- Lifts water through a pool cleaner's vertical duct; at least 10 m³/h is wanted.
- Datum: the tip of the motor shaft, which points up.
- Shaft: 8 mm, two flats 6 mm apart at the tip that spread by 0.6° each over 21 mm; M3 thread in the end.
- Duct: starts at −16 mm with a 58.6 mm bore. It narrows to 57.6 mm at +25 mm, and the part must come out upward through it.
- A fixed seal boss, 24 mm across, ends at −24 mm.
- Free height above the tip: 14 mm, screw head included.
- 2,400 rpm at 0.12 N m; at most 2,800 rpm and 0.19 N m.
- Turns anticlockwise seen from above; meets sand and hair.
- 60,000 a year.

Large flow at little pressure calls for an axial propeller. Glass-filled PA6 keeps thin blades stiff in water, and moulding suits the volume.

Four helical blades of 65 mm pitch reach a radius of 28 mm. They clear the duct by a little over 1 mm while running, and still pass its narrowest point on the way out. Each blade spans 66° of its 90° share, so none hides another from above. The mould's two halves part along the blades and need no slides.

The blades measure 2.2 mm along the axis. The hub is hollow, with an inner sleeve round the shaft, which avoids a thick core that would sink and pull the blades out of true. The sleeve grips the two flats over 20 mm and carries the torque; one M3 screw through a 2.8 mm end wall only holds the part down.

The model, in build123d:

```python
"""Impeller. An axial propeller on the motor's flats; it lifts the water as it turns anticlockwise, seen from above.
z points up along the shaft, whose tip lies at z = 211."""

import math
from build123d import *

WALL = 2.8
DRAFT = 0.6                          # least draft, on ribs, bosses and bores
SHAFT_D = 8
SHAFT_FLATS = 6
DUCT_R = 31
IMPELLER_Z, BLADES, PUMP_SHAFT_Z = 191, 4, 211
UP = (0, 0, 1)
DOWN = (0, 0, -1)
FORE = (1, 0, 0)
CUT = Mode.SUBTRACT


def slope(angle):
    return math.tan(math.radians(angle))


def level(z, x=0, y=0, way=1):
    return Plane((x, y, z), x_dir=FORE, z_dir=(0, 0, way))


def pin(at, d, length, way=UP, draft=DRAFT):
    """A boss or a cored hole, d across at its start and narrowing by its draft."""
    plane = Plane(at, z_dir=way)
    return Solid.make_cone(d / 2, d / 2 - length * slope(draft), length, plane) if draft else Solid.make_cylinder(d / 2, length, plane)


def prism(plane, corners, depth, r=0, draft=0):
    """A polygon with corners of radius r, raised from the plane and narrowing by its draft."""
    area = sum(a[0] * b[1] - a[1] * b[0] for a, b in zip(corners, corners[1:] + corners[:1]))
    face = Face(Wire.make_polygon([plane.from_local_coords(c) for c in corners[::1 if area > 0 else -1]]))
    face = face.fillet_2d(r, face.vertices()) if r else face
    return Solid.extrude_taper(face, plane.z_dir * depth, draft) if draft else Solid.extrude(face, plane.z_dir * depth)


def pad(plane, w, h, depth, r=0, draft=DRAFT):
    """A rib, pad or pocket, w by h about the plane's origin."""
    return prism(plane, [(-w / 2, -h / 2), (w / 2, -h / 2), (w / 2, h / 2), (-w / 2, h / 2)], depth, r, draft)


def round_about(shape, count, start=0):
    return [shape.rotate(Axis.Z, start + k * 360 / count) for k in range(count)]


def between_flats(tip, length, play=0):
    """The room between a motor shaft's two flats. They are cut to the hubs' draft, so that they bear all along."""
    return pad(level(tip, way=-1), SHAFT_FLATS + 2 * play, 2 * SHAFT_D, length, draft=-DRAFT)


def hub_bore(z0, z1):
    """The shaft's seat in a hub; its round is straight for the last 7 mm, and opens by its draft to a lead-in at z0."""
    d = SHAFT_D + 0.08
    bore = pin((0, 0, z1), d, 7, DOWN, 0).fuse(pin((0, 0, z1 - 7), d, z1 - z0 - 7, DOWN, -DRAFT))
    return (bore & between_flats(z1, z1 - z0, 0.04)).solid().fuse(pin((0, 0, z0), SHAFT_D + 1.4, 0.5, UP, 45))


def blade_section(k, corners):
    """Section k of a blade, from (r, height over its middle) corners; the first and the last lean 4 degrees, where the mould's halves shut."""
    return Wire.make_polygon([(r, dz * slope(4) * (1 - k / 2), IMPELLER_Z + 18 - 3 * k + dz) for r, dz in corners]).rotate(Axis.Z, 16.5 * k)


def blade(r0, r1, below, above):
    """A helicoid of 65 mm pitch between two radii, from below its middle surface to above it."""
    return Solid.make_loft([blade_section(k, ((r0, -below), (r1, -below), (r1, above), (r0, above))) for k in range(5)])


def blade_root():
    """Under a blade the hub's draft runs the other way."""
    return Solid.make_loft([blade_section(k, ((10.2, 3 * k - 18), (11.3, 3 * k - 18), (11.7, 0), (10.2, 0))) for k in range(5)])


height = PUMP_SHAFT_Z + WALL - IMPELLER_Z
with BuildPart() as impeller:
    add([pin((0, 0, IMPELLER_Z), 22.4, height, UP, 1.2), *round_about(blade(10.4, DUCT_R - 3, 1.1, 1.1), BLADES), *round_about(blade_root(), BLADES)])
    add(pin((0, 0, IMPELLER_Z), 18, height - WALL, UP, 1.2).cut(pin((0, 0, PUMP_SHAFT_Z), 13, height, DOWN, 1.2)), mode=CUT)
    add([hub_bore(IMPELLER_Z, PUMP_SHAFT_Z), pin((0, 0, PUMP_SHAFT_Z), 3.3, WALL, UP, 0)], mode=CUT)

result = impeller.part
```
